A trolley's handle stands on two 25 mm tubes that lean inward by 8 degrees, while the side plates they are fixed to are vertical. Design the foot that joins tube and plate, one piece for both sides. A horizontal M6 bolt passes through foot, tube and plate into a rod behind; its hole in the tube is 14 mm from the tube's lower end. The handle is pushed with up to 200 N, forward or sideways, and the foot must not rock on the plate. It stays in view, indoors. Output is 300 a year.

A round tube bolted straight to a plate touches it along a line at best, and with an 8 degree lean only at a point. So the tube stands in a cup that has a flat for the plate.

The cup is turned from 6061 aluminium, 35 mm in diameter and 32 mm high, with a 25.2 mm bore. The tube lands on an 8 mm floor, which puts its hole in line with the cup's 6.6 mm one.

Two parallel flats, 32 mm apart, are then milled at 8 degrees to the axis. One seats on the plate and the other gives the bolt's head a square face. Turned half round, the same piece fits the other side.

The tilt thins the wall to about 1.6 mm beside the floor. I accept that, because the bolt clamps across the tube 14 mm above the floor. The lower edge has an 8 mm radius, and the cup is anodised.

CAD program (OpenSCAD, mm):

```openscad
// Foot cup. One flat seats on the side plate, the other takes the bolt.

$fn = 96;

CLEAR = 6.6;  // M6
LEG_LEAN = 8;
FOOT_BOLT = 14;
CUP_D = 35;
CUP_FLATS = 32;
CUP_BORE = 25.2;
CUP_H = 32;
CUP_FLOOR = 8;

pin = [0, 0, CUP_FLOOR + FOOT_BOLT];

// Round bar with its bottom edge rounded by the floor's thickness
module blank() {
    steps = 24;
    rotate_extrude()
        polygon(concat(
            [[0, 0]],
            [for (i = [0 : steps])
                let (a = -90 + 90 * i / steps)
                [CUP_D / 2 - CUP_FLOOR + CUP_FLOOR * cos(a),
                 CUP_FLOOR + CUP_FLOOR * sin(a)]],
            [[CUP_D / 2, CUP_H], [0, CUP_H]]
        ));
}

// Puts the x axis along the bolt, with the origin at the pin
module along_bolt() {
    translate(pin)
        rotate([0, LEG_LEAN, 0])
            children();
}

difference() {
    intersection() {
        blank();
        // The two flats, square to the bolt
        along_bolt()
            cube([CUP_FLATS, 3 * CUP_D, 3 * CUP_D], center = true);
    }
    translate([0, 0, CUP_FLOOR])
        cylinder(d = CUP_BORE, h = CUP_H);
    along_bolt()
        rotate([0, 90, 0])
            cylinder(d = CLEAR, h = 2 * CUP_D, center = true);
}
```
